We need the upper shell of a small folding drone. It closes the body, holds the tops of four arm hinges and carries the outer cover. Datum: floor level at mid-body, z up, nose to -y, mm.

It meets the lower shell at z 39.5 and the nose piece at y -58. Hinge axes are at (±44.5, -47.3) and (±44.5, 57.5). The arms' tops are at z 41 in front and 44 behind, each with a journal 7 across and 3.4 high. They fold 121°, ending parallel to y, front and rear facing. A landing puts 80 N sideways on each journal.

Six 1.7 screws come from below, at (±34.2, -41.1), (±34.2, 51.3) and (±22.3, -12.6). They come through 5.6 tubes of the lower shell, which end at z 36.1 in front, 39.1 behind and 39.5 at the waist, each with a socket 3.9 wide and 1.4 deep for this shell's boss. A hinge's spring clip lies round each of the four outer tubes, its top at z 32.7 in front and 35.7 behind; this shell keeps it down. The domed cover's underside peaks near z 54. Its 3.2 bosses end at z 46 at (±9, -47) and z 48 at (±9, 42), for 1.4 screws from inside. A board 22.4 wide hangs from it between y -33 and 1, down to z 46.8. Ear trims have 1.2 pegs at (±12.3, 63.3), (±7, 58.3) and (±14.3, 58.3).

Yearly need: 200,000.

The hinges decide this part. Each journal runs in a closed ring with a 7.2 mm bore and a 1.2 mm wall, moulded under the upper cheek of its fork. A rib ties the ring to the screw boss and to the cheek's tip, so the 80 N passes into the screw and the shell, not into a thin roof alone. A 0.5 mm chamfer at the mouth guides the journal in when the body is closed over four arms at once.

I mould it in ABS with 1.1 mm walls. It parts at the seam, and the core forms the slots of the forks, so no slides are needed.

The back follows the cover 0.05 mm below its underside. A window 26 mm wide, opening to 36 in front, clears the hanging board and its wires. Four cups take the cover's bosses and locate it, with the screws hidden inside. The ears' peg holes are 1.4 mm square, which leaves room for cement round the round pegs.

The part in build123d (millimetres):

```python
"""Upper body."""

import functools
import math
from build123d import *

CUT = Mode.SUBTRACT
KEEP = Mode.INTERSECT
WALL = 1.1
THIN = 1  # wall of the cover
DRAFT = 1
GLUE = 0.05  # gap for solvent cement
SMALL_CLEAR = 1.6
SMALL_BOSS = 3.2
LARGE_PILOT = 1.3
LARGE_BOSS = 3.6
TUBE = 5.6
TUBE_SOCKET = 1.4
RUN = 0.2  # play of moulded pivots, pegs and seats
LEAD_IN, SMALL_LEAD_IN = 0.5, 0.3  # chamfers
SEAM = 39.5
NOSE_SEAM = -58
PLAN = [(15.5, 68, True), (18.3, 62.5), (20.2, 57), (21.2, 53.3, True), (26.3, 35.3, True), (24.6, 27), (23.6, 16), (23.6, 4), (24.3, -8.3, True),
        (27.4, -11.5, True), (28.6, -20), (29.2, -32), (29, -45), (27.7, -54.6), (25.2, -60.2), (20.5, -63.7), (12, -65.7), (0, -66.4)]
LEAN = 3  # of the upper body's sides
KEEL, CHIN, CHIN_FROM = 17.5, 0.7, -55
CROWN = [(-70, 28, 44, 21, 0), (-60, 31, 48.7, 18.5, 0.3), (-50, 32.5, 51.6, 15.5, 0.7), (-40, 32.5, 53.2, 14.7, 0.8), (-30, 32, 54.2, 15.5, 0.7),
         (-20, 31, 54.8, 18.5, 0.35), (-10, 30, 55.1, 21, 0), (0, 29, 55.2, 22, 0), (10, 29.5, 55.1, 22, 0), (20, 30.5, 54.9, 22, 0), (30, 31.5, 54.6, 22, 0),
         (40, 32, 54.2, 22, 0), (50, 31, 53.6, 22, 0), (60, 29, 52.6, 22, 0), (70, 26.5, 49.5, 22, 0)]  # y, half width, top, x of the crease, depth of the scoop
CROWN_BASE, FULLNESS = 36, 2.8
FLANK = [(50, [(17.7, 53.2), (18, 52.6), (26, 52), (30, 49)]), (27, [(17.2, 53.2), (18.7, 50.5), (23.2, 49.3), (27, 42)]),
         (8, [(16.7, 53.2), (19.2, 49.4), (21.3, 48.5), (25.6, 41)]), (-14, [(16.2, 53.2), (19.6, 48.4), (20.6, 47.9), (26.2, 41)])]  # facets: y, corners x, z
SHOULDER = [(12, 0.9), (36, -17)]  # the line at which the facets end
DECK_WINDOW = [(13, 36, True), (13, -6, True), (18, -13, True), (18, -30, True), (10, -39, True)]
WAIST_SCREWS = [(-22.3, -12.6), (22.3, -12.6)]
COVER_SCREWS = [(-9, -47, 46), (9, -47, 46), (-9, 42, 48), (9, 42, 48)]  # x, y, foot of the boss
EAR_PEGS = [(12.3, 63.3), (7, 58.3)]
INSERT_PEG = (14.3, 58.3)
PEG = 1.2
HINGE_X, FRONT_Y, REAR_Y, FRONT_Z, REAR_Z, SWEEP, FOLD = 44.5, -47.3, 57.5, 33, 36, 31, 121
ARMS = {"front right": (HINGE_X, FRONT_Y, FRONT_Z, -SWEEP, 1), "rear left": (-HINGE_X, REAR_Y, REAR_Z, 180 - SWEEP, 1),
        "front left": (-HINGE_X, FRONT_Y, FRONT_Z, 180 + SWEEP, -1), "rear right": (HINGE_X, REAR_Y, REAR_Z, SWEEP, -1)}
STUB_ROOT, STUB_TIP, STUB_ROOT_W, STUB_TIP_W, STUB_CORNER, STUB_DRAFT, STUB_BEVEL = -33, 7.5, 11, 7.6, 5, 4, 1.8
CHEEK_UP, CHEEK_DOWN, CHEEK_PLAY, STUB_SCREW, TUBE_RISE = 5, 4, 0.25, -12, 3.1
ARM_H = 8
HEEL = -4.3
ARM_PLAN = [(HEEL, -7.9), (31, -4.4), (31, 4.4), (HEEL, 5.6)]
JOURNAL_D = 7
RING_WALL = 1.2
BUTTRESS, BUTTRESS_L = 6, 7  # the open stop: how near it comes to the stub's middle, and its length
CLIP_H = 2.6


def slope(degrees):
    return math.tan(math.radians(degrees))


def post(d, root, end, draft=DRAFT):
    """A round boss or core pin on the z axis, d across at its free end."""
    length = abs(end - root)
    plane = Plane((0, 0, root), x_dir=(1, 0, 0), z_dir=(0, 0, 1 if end > root else -1))
    return Solid.make_cone(d / 2 + length * slope(draft), d / 2, length, plane) if draft else Solid.make_cylinder(d / 2, length, plane)


def lead_in(d, mouth, way, size=LEAD_IN):
    """The chamfer at the mouth of a bore that runs up (way 1) or down the z axis."""
    return post(d - 0.2, mouth - way * 0.1, mouth + way * (size + 0.1), 45)


def inset(points, by):
    """The corners of a polygon whose sides have all moved inward."""
    ring = [Vector(p[0], p[1]) for p in points]
    turn = math.copysign(1, sum(a.cross(b).Z for a, b in zip(ring, ring[1:] + ring[:1])))
    moved = []
    for before, here, after in zip(ring[-1:] + ring, ring, ring[1:] + ring[:1]):
        m, n = (Vector(0, 0, turn).cross(side).normalized() for side in (here - before, after - here))
        moved.append(tuple(here + (m + n) * (by / (1 + m.dot(n))))[:2])
    return moved


def polygon(points, plane=Plane.XY):
    return Wire.make_polygon([plane.from_local_coords(p) for p in points])


def wedge(points, root, end, draft=DRAFT):
    """A polygon drawn along z; it is true at root and narrows toward end."""
    return Solid.make_loft([polygon(points, Plane.XY.offset(root)), polygon(inset(points, abs(end - root) * slope(draft)), Plane.XY.offset(end))], ruled=True)


def corners(x0, x1, y0, y1):
    return [(x0, y0), (x1, y0), (x1, y1), (x0, y1)]


def outline(half, z, by=0, tuck=0):
    """A symmetric outline of lines and curves from its right half, drawn in by a margin and tucked toward the keel."""
    ring = half + [(-p[0], *p[1:]) for p in half[::-1] if p[0]]
    first = next(k for k, p in enumerate(ring) if p[2:])
    ring = ring[first:] + ring[:first]
    tucked = [(p[0] - math.copysign(tuck * max(abs(p[0]) - KEEL, 0), p[0]), p[1] + tuck * CHIN * max(CHIN_FROM - p[1], 0)) for p in ring]
    points = [Vector(x, y, z) for x, y in inset(tucked, by)]
    ends, edges = [k for k, p in enumerate(ring) if p[2:]] + [len(ring)], []
    for a, b in zip(ends, ends[1:]):
        run, true = (points + points[:1])[a:b + 1], (ring + ring[:1])[a:b + 1]
        along = [sum(math.dist(p[:2], q[:2]) for p, q in zip(true[:k], true[1:])) for k in range(len(true))]
        edges.append(Edge.make_spline(run, parameters=along) if len(run) > 2 else Edge.make_line(*run))
    return Wire(edges)


def crown_arch(k, depth):
    """Left scoop, middle and right scoop of one section of the back, at a depth below the cover's outside."""
    y, half, top, crease, scoop = CROWN[k]
    before, after = CROWN[max(k - 1, 0)], CROWN[min(k + 1, len(CROWN) - 1)]
    wide, high = half - depth, top - CROWN_BASE - depth * math.hypot(1, (after[2] - before[2]) / (after[0] - before[0]))
    height = lambda x: (1 - abs(x / wide) ** FULLNESS) ** (1 / FULLNESS)
    middle = [Vector(crease * i / 4, y, CROWN_BASE + high * height(crease * i / 4)) for i in range(-4, 5)]
    right = [middle[-1]]
    for i in range(1, 8):
        turn = math.atan2(height(crease), crease / wide) * (1 - i / 7)
        reach = (math.cos(turn) ** FULLNESS + math.sin(turn) ** FULLNESS) ** (-1 / FULLNESS)
        dent = scoop * math.sin(math.pi * i / 5) * (i < 5)
        right.append(Vector(wide * reach * math.cos(turn), y, CROWN_BASE + high * reach * math.sin(turn) - dent))
    return [Vector(-p.X, p.Y, p.Z) for p in right[::-1]], middle, right


@functools.cache
def crown(depth, down_to=None):
    """The domed back below a depth: solid, or a skin that ends at a second depth."""
    curve = lambda run: Edge.make_spline(run, parameters=list(range(len(run)))) if len(run) > 2 else Edge.make_line(*run)
    sections = []
    for k in range(len(CROWN)):
        top = crown_arch(k, depth)
        under = [run[::-1] for run in crown_arch(k, down_to)[::-1]] if down_to else []
        closing = [[top[2][-1], under[0][0]], *under, [under[2][-1], top[0][0]]] if under else [[top[2][-1], top[0][0]]]
        sections.append(Wire([curve(run) for run in (*top, *closing)]))
    return Solid.make_loft(sections)


def flank(wall):
    """What the facets take off the right side of the upper body."""
    sections = [polygon(inset([(facets[0][0], 62), *facets, (36, facets[-1][1]), (36, 62)], -wall), Plane.XZ.offset(-y)) for y, facets in FLANK]
    behind = wedge(inset([*SHOULDER, (40, 60), (12, 60)], -wall), SEAM - 2, 66, -LEAN)
    return Solid.make_loft(sections, ruled=True) & behind


@functools.cache
def upper_hull(wall):
    with BuildPart() as hull:
        add(Solid.make_loft([outline(PLAN, z, wall + (z - SEAM) * slope(LEAN)) for z in (SEAM, 58)], ruled=True))
        add(crown(THIN + GLUE + wall), mode=KEEP)
        add([flank(wall), flank(wall).mirror(Plane.YZ)], mode=CUT)
    return hull.part


def behind_nose(side):
    """Everything behind the seam of the nose, on one side of the main seam."""
    return wedge(corners(-90, 90, NOSE_SEAM, 90), SEAM, SEAM + 25 * side)


def at_stub(arm):
    x, y, z, angle, hand = ARMS[arm]
    return Pos(x, y, 0) * Rot(0, 0, angle)


def handed(points, hand):
    return [(x, y * hand) for x, y in points][::hand]


@functools.cache
def stub(arm, side, wall):
    """The upper (1) or lower (-1) cheek of an arm's fork."""
    z = ARMS[arm][2]
    face = z + ARM_H + CHEEK_UP if side > 0 else z - CHEEK_DOWN
    with BuildPart() as cheek:
        with BuildSketch(Plane.XY.offset(SEAM)) as plan:
            Polygon(*inset([(STUB_ROOT, -STUB_ROOT_W), (STUB_TIP, -STUB_TIP_W), (STUB_TIP, STUB_TIP_W), (STUB_ROOT, STUB_ROOT_W)], wall), align=None)
            fillet(plan.vertices().group_by(Axis.X)[-1], STUB_CORNER - wall)
        extrude(amount=face - SEAM - side * wall, taper=STUB_DRAFT)
        rim = cheek.faces().sort_by(Axis.Z)[-1 if side > 0 else 0].edges().sort_by(Axis.X)[1:]
        if side > 0:
            chamfer(rim, STUB_BEVEL - 0.6 * wall)
        else:
            fillet(rim, 1.6 - wall)
    return cheek.part.moved(at_stub(arm))


def stub_room(arm, side):
    """The hollow of a cheek, less the buttress on which the open arm's heel stops"""
    z, hand = ARMS[arm][2], ARMS[arm][4]
    plan = handed([(HEEL - BUTTRESS_L, -9), (HEEL + 1, -9), (HEEL + 1, -BUTTRESS), (HEEL - 2, -BUTTRESS)], hand)
    buttress = wedge(plan, z + ARM_H + CHEEK_UP if side > 0 else z - CHEEK_DOWN, SEAM - side, 0.5)
    return stub(arm, side, WALL) - buttress.moved(at_stub(arm))


def fork_slot(arm, side):
    """The slot in which an arm swings; its two ends are the arm's stops."""
    z, hand = ARMS[arm][2], ARMS[arm][4]
    far, near = (Vector(*p).rotate(Axis.Z, FOLD) for p in ARM_PLAN[2:])
    along = lambda y: (near.X + (far.X - near.X) * (y - near.Y) / (far.Y - near.Y), y)
    plan = handed([(HEEL, -13), (13, -13), (13, 13), along(13), along(0), (HEEL, -4)], hand)
    root = z + ARM_H + CHEEK_PLAY if side > 0 else z - CHEEK_PLAY
    return wedge(plan, root, SEAM - side, -DRAFT).moved(at_stub(arm))


def body_screws():
    """x, y and the top of the tube for each screw that closes the body."""
    in_stubs = [(*tuple((at_stub(arm) * Pos(STUB_SCREW, 0)).position)[:2], ARMS[arm][2] + TUBE_RISE) for arm in ARMS]
    return in_stubs + [(x, y, SEAM) for x, y in WAIST_SCREWS]


def both_sides(points):
    return [(side * x, *rest) for x, *rest in points for side in (-1, 1)]


@functools.cache
def make_upper_body():
    with BuildPart() as body:
        add(upper_hull(0))
        add([stub(arm, 1, 0) for arm in ARMS])
        add(upper_hull(WALL), mode=CUT)
        add([stub_room(arm, 1) for arm in ARMS], mode=CUT)
        add([fork_slot(arm, 1) for arm in ARMS], mode=CUT)
        add(behind_nose(1), mode=KEEP)
        extrude(Face(outline(DECK_WINDOW, 45)), amount=15, dir=(0, 0, 1), mode=CUT)
        for arm, (_, _, z, _, _) in ARMS.items():  # closed bearing rings, each tied to its screw's boss and to the tip by a rib
            foot, roof, bore = z + ARM_H + CHEEK_PLAY, z + ARM_H + CHEEK_UP - WALL / 2, JOURNAL_D + RUN
            rib = wedge(corners(STUB_SCREW, STUB_TIP, -WALL / 2, WALL / 2), roof, foot + LEAD_IN, 0.5).moved(at_stub(arm)) & stub(arm, 1, WALL / 2)
            add(rib)
            with Locations(at_stub(arm)):
                add(post(bore + 2 * RING_WALL, roof, foot))
                add([post(bore - 0.05, foot - 1, roof - WALL / 2, 0.5), lead_in(bore, foot, 1)], mode=CUT)
                add(Pos(STUB_SCREW - TUBE / 2 - 1.3, 0) * post(2, roof, z - CHEEK_DOWN + WALL + CLIP_H + RUN, 0.5))  # keeps the clip on its tube
        for k, (x, y, top) in enumerate(body_screws()):
            roof, end = top - TUBE_RISE + ARM_H + CHEEK_UP - WALL / 2, top - TUBE_SOCKET
            boss = post(LARGE_BOSS, roof if k < len(ARMS) else 56, end, 0.5)
            boss = Pos(x, y) * boss.chamfer(SMALL_LEAD_IN, None, boss.edges().sort_by(Axis.Z)[:1])
            add(boss if k < len(ARMS) else boss & crown(THIN + WALL / 2))
            add(Pos(x, y) * post(LARGE_PILOT - 0.05, end - 0.2, end + 6, 0.5), mode=CUT)
        for x, y, foot in COVER_SCREWS:  # cups for the cover's bosses
            add((Pos(x, y) * post(SMALL_BOSS + 0.3 + 2 * WALL, 58, foot - WALL)) & crown(THIN + WALL / 2))
            with Locations((x, y)):
                add([post(SMALL_BOSS + 0.3, 58, foot), post(SMALL_CLEAR, foot + 1, foot - 2, 0)], mode=CUT)
        with BuildSketch(Plane.XY.offset(47)):  # holes for the ears' pegs, square to leave room for cement
            with Locations(*both_sides([*EAR_PEGS, INSERT_PEG])):
                Rectangle(PEG + RUN, PEG + RUN)
        extrude(amount=11, mode=CUT)
    return body.part


result = make_upper_body()
```
